- The part takes a servo's torque and drives a ring gear: 2.1 N m rated, 6 N m in a knock.
- Datum: the pinion's free end.
- Gear: 140 teeth, normal module 0.8, left-hand helix 18.6°, shift -0.3, 65 mm centres, face from 0.5 to 8.5.
- Seal: 15 mm shaft size, lip at 18.5. The shaft goes through it pinion first.
- Bearings: 20 mm bore, stacked from 24.5 to 60.5, then an M20 x 1 lock nut 6 wide.
- Servo: plain 14 mm shaft, 30 long, from a face at 94.5.
- Clamp collar: 18 bore, from 77 to 89. Its keeper screw, M2.5, points inward at 81.
- Grease at the teeth. 400 a year.

Making pinion, journals and motor socket in one piece saves a coupling's length and keeps them on one axis. The steel is 16MnCr5: carburised at the toothed end for the flanks, and left soft at the other, where the sleeve must flex.

The 14 teeth would be slightly undercut, so they are shifted +0.3. Their tips reach 13.9 mm, which still passes through the seal. The neck behind them is 10.2 mm, swept out to follow the hob. At 6 N m its torsion is 6,000 / 208 = 29 MPa.

A 24 mm shoulder locates the bearings. Beyond the thread the stem drops to 18.8, so the lock nut slides over it.

The last 10 mm of the socket fits the motor shaft at 14 mm; the rest is relieved to 14.5. Three saw slits of 1.2 mm let the 2 mm sleeve wall close. They stop just short of the thread. A 2.9 hole receives the keeper's tip.

CAD program (CadQuery, mm):

```python
"""Pinion shaft. Right-handed pinion, seal land, bearing seat, thread and the slit sleeve for the motor shaft, in one piece."""

import cadquery as cq
from math import acos, atan, cos, degrees, pi, radians, sin, sqrt, tan

BREAK = 0.3  # broken edge
LEAD = 0.5  # lead-in chamfer
QUENCH_R = 0.5  # inside corner of a hardened piece
SLIP = 0.02  # play of a pilot, taken off the shaft
TIGHT = 0.01  # interference of a bearing seat or a dowel
THREAD_RELIEF_W = 2
CLEAR = {2.5: 2.9, 3: 3.4, 4: 4.5, 5: 5.5}  # ISO 273 medium
CENTRES = 65  # table axis to input axis
FLANGE_T = 14
BOSS_H = 10
HOUSING_H = BOSS_H + FLANGE_T
TABLE_PROUD = 15
RACE_Z = 13.5
CLOSURE_H = 7.5
Z_GEAR = RACE_Z + CLOSURE_H
MODULE, PRESSURE_ANGLE, PINION_TEETH, GEAR_TEETH = 0.8, 20, 14, 140
SHIFT, BACKLASH = 0.3, 0.02  # plus on the pinion, minus on the gear; thinning of each, 0.05 module or 2.5 arcmin in all
HELIX = degrees(acos(MODULE * (PINION_TEETH + GEAR_TEETH) / (2 * CENTRES)))
BLOCK_H = 34
BEARING_BORE = 20
BEARING_W = 12
BEARING_Z, BEARING_GAP = 6, 12
STACK_TOP = BEARING_Z + 2 * BEARING_W + BEARING_GAP
LOCK_NUT_W = 6
IN_SEAL_BORE = 15
ADAPTER_H = 42
MOTOR_SHAFT_D = 14
MOTOR_SHAFT_ROOM = 35
COLLAR_W = 12
COLLAR_SUNK = 5.5
COLLAR_ANGLE = 26
KEEPER = 2.5
KEEPER_Z = 4
Z_MOUNT = TABLE_PROUD + HOUSING_H
Z_ADAPTER = Z_MOUNT + BLOCK_H
Z_MOTOR = Z_ADAPTER + ADAPTER_H
Z_COLLAR = Z_MOTOR - COLLAR_SUNK - COLLAR_W
Z_PINION = Z_GEAR - 0.5
SHAFT_L = Z_COLLAR + COLLAR_W - Z_PINION
SLEEVE_D, SLEEVE_SLITS, SLEEVE_SLIT_W, GRIP_L, GRIP_LEAD = 18, 3, 1.2, 10, 0.8
SLIT_SAW_D, SLIT_REACH, SLIT_RUN = 40, 4, 8  # the saw's rim from the axis, and its centre past the end
STEM_D, BORE_RELIEF_D = 18.8, 14.5  # the lock nut passes over the stem, and the collar stands on it
PINION_W, NECK_D, NECK_L, NECK_R = 9, 10.2, 1, 12.5  # the neck follows the run-out of a 25 mm hob
LAND_FROM = PINION_W + NECK_L + sqrt(NECK_R ** 2 - (NECK_R - (IN_SEAL_BORE - NECK_D) / 2) ** 2)  # seal land
SHOULDER_D, SHOULDER_T = 24, 2
SEAT_FROM = Z_MOUNT + BEARING_Z - Z_PINION
SEAT_TO = Z_MOUNT + STACK_TOP - Z_PINION - 1.5  # the thread's relief begins inside the upper bearing
THREAD_TO = Z_MOUNT + STACK_TOP + LOCK_NUT_W - Z_PINION + LEAD
THREAD_LEAD = (BEARING_BORE - STEM_D) / 2
THREAD_RELIEF_D = 18.5
UNDERCUT_W, UNDERCUT_DEPTH = 2, 0.3  # grinding relief
SLEEVE_FROM = SHAFT_L - COLLAR_W
SHAFT_BORE_FLOOR = Z_MOTOR - MOTOR_SHAFT_ROOM - Z_PINION


def polar(radius, angle):
    return radius * cos(radians(angle)), radius * sin(radians(angle))


def chamfered(corners):
    """(diameter, z) points of a half section; a third number breaks that corner."""
    points = []
    for k, (d, z, *size) in enumerate(corners):
        here = cq.Vector(d / 2, z)
        ends = [cq.Vector(c[0] / 2, c[1]) for c in (corners[k - 1], corners[(k + 1) % len(corners)])]
        points += [here + (end - here).normalized() * size[0] for end in ends] if size else [here]
    return [(2 * p.x, p.y) for p in points]


def half_section(*corners):
    return cq.Workplane("XZ").polyline([(d / 2, z) for d, z in chamfered(corners)]).close()


def pitch_d(teeth):
    return MODULE * teeth / cos(radians(HELIX))


def tip_d(teeth, shift):
    return pitch_d(teeth) + 2 * MODULE * (1 + shift)


def twist(teeth, width):
    """Degrees by which the helix turns a wheel's outline over this width."""
    return degrees(2 * width * tan(radians(HELIX)) / pitch_d(teeth))


def toothed_outline(teeth, shift, first):
    """Transverse section of an involute wheel, with a tooth centred at the angle first."""
    pitch, tip = pitch_d(teeth) / 2, tip_d(teeth, shift) / 2
    root = tip - 2.25 * MODULE
    pressure = atan(tan(radians(PRESSURE_ANGLE)) / cos(radians(HELIX)))
    base = pitch * cos(pressure)
    at_base = (pi / 2 + 2 * shift * tan(radians(PRESSURE_ANGLE)) - BACKLASH / MODULE) / teeth + tan(pressure) - pressure
    foot = max(base, root + 0.3 * MODULE)
    radii = [foot + (tip - foot) * k / 4 for k in range(5)]
    flank = [(r, degrees(at_base - tan(acos(base / r)) + acos(base / r))) for r in radii]
    flank = [(root, flank[0][1] + degrees(0.08 * MODULE / root))] + flank
    step = 360 / teeth
    outline = cq.Workplane("XY").moveTo(*polar(root, first - flank[0][1]))
    for k in range(teeth):
        middle = first + k * step
        outline = (
            outline
            .spline([polar(r, middle - a) for r, a in flank[1:]], includeCurrent=True)
            .threePointArc(polar(tip, middle), polar(tip, middle + flank[-1][1]))
            .spline([polar(r, middle + a) for r, a in flank[-2::-1]], includeCurrent=True)
            .threePointArc(polar(root, middle + step / 2), polar(root, middle + step - flank[0][1]))
        )
    return outline.close()


seat, sleeve, tip = BEARING_BORE + TIGHT, SLEEVE_D - SLIP, tip_d(PINION_TEETH, SHIFT)
first_tooth = 180 / PINION_TEETH - COLLAR_ANGLE - twist(PINION_TEETH, Z_GEAR - Z_PINION)
grip_end = SHAFT_L - GRIP_L

pinion = toothed_outline(PINION_TEETH, SHIFT, first_tooth).twistExtrude(PINION_W, twist(PINION_TEETH, PINION_W))
pinion = pinion.cut(
    half_section((tip - 2 * LEAD, 0), (tip + 2 * LEAD, 0), (tip + 2 * LEAD, 2 * LEAD))
    .revolve(360, (0, 0, 0), (0, 1, 0))
)
body = half_section(
    (0, PINION_W), (NECK_D, PINION_W), (NECK_D, PINION_W + NECK_L), (IN_SEAL_BORE, PINION_W + NECK_L), (IN_SEAL_BORE, SEAT_FROM - SHOULDER_T, LEAD),
    (SHOULDER_D, SEAT_FROM - SHOULDER_T, BREAK), (SHOULDER_D, SEAT_FROM, BREAK), (seat, SEAT_FROM), (seat, SEAT_TO, LEAD),
    (THREAD_RELIEF_D, SEAT_TO), (THREAD_RELIEF_D, SEAT_TO + THREAD_RELIEF_W), (BEARING_BORE, SEAT_TO + THREAD_RELIEF_W),
    (BEARING_BORE, THREAD_TO - THREAD_LEAD), (STEM_D, THREAD_TO), (STEM_D, SLEEVE_FROM), (sleeve, SLEEVE_FROM), (sleeve, SHAFT_L, BREAK),
    (MOTOR_SHAFT_D, SHAFT_L, GRIP_LEAD), (MOTOR_SHAFT_D, grip_end), (BORE_RELIEF_D, grip_end - 1),
    (BORE_RELIEF_D, SHAFT_BORE_FLOOR, LEAD), (0, SHAFT_BORE_FLOOR),
).revolve(360, (0, 0, 0), (0, 1, 0))

# Sweep of the neck, and grinding relief
sweep_x, sweep_z = polar(NECK_R, 170)
neck = (
    cq.Workplane("XZ")
    .moveTo(NECK_D / 2, PINION_W + NECK_L)
    .threePointArc((NECK_D / 2 + NECK_R + sweep_x, PINION_W + NECK_L + sweep_z), (IN_SEAL_BORE / 2, LAND_FROM))
    .lineTo(IN_SEAL_BORE, LAND_FROM)
    .lineTo(IN_SEAL_BORE, PINION_W + NECK_L)
    .close()
    .revolve(360, (0, 0, 0), (0, 1, 0))
)
undercut_section = (
    cq.Sketch()
    .push([(BEARING_BORE / 2 - UNDERCUT_DEPTH + SHOULDER_D / 4, SEAT_FROM + UNDERCUT_W / 2)])
    .rect(SHOULDER_D / 2, UNDERCUT_W)
    .reset()
    .vertices()
    .fillet(QUENCH_R)
)
undercut = cq.Workplane("XZ").placeSketch(undercut_section).revolve(360, (0, 0, 0), (0, 1, 0))
shaft = body.cut(neck).cut(undercut).union(pinion)

# Hole for the collar's keeper screw
shaft = shaft.cut(
    cq.Workplane("XZ", origin=(0, 0, SLEEVE_FROM + KEEPER_Z)).circle(CLEAR[KEEPER] / 2).extrude(SLEEVE_D / 2)
)

# Saw slits
slit = (
    cq.Workplane("XZ")
    .center(SLIT_REACH + SLIT_SAW_D / 2, SHAFT_L)
    .slot2D(2 * SLIT_RUN + SLIT_SAW_D, SLIT_SAW_D, 90)
    .extrude(SLEEVE_SLIT_W / 2, both=True)
)
for k in range(SLEEVE_SLITS):
    shaft = shaft.cut(slit.rotate((0, 0, 0), (0, 0, 1), k * 360 / SLEEVE_SLITS))

result = shaft
```
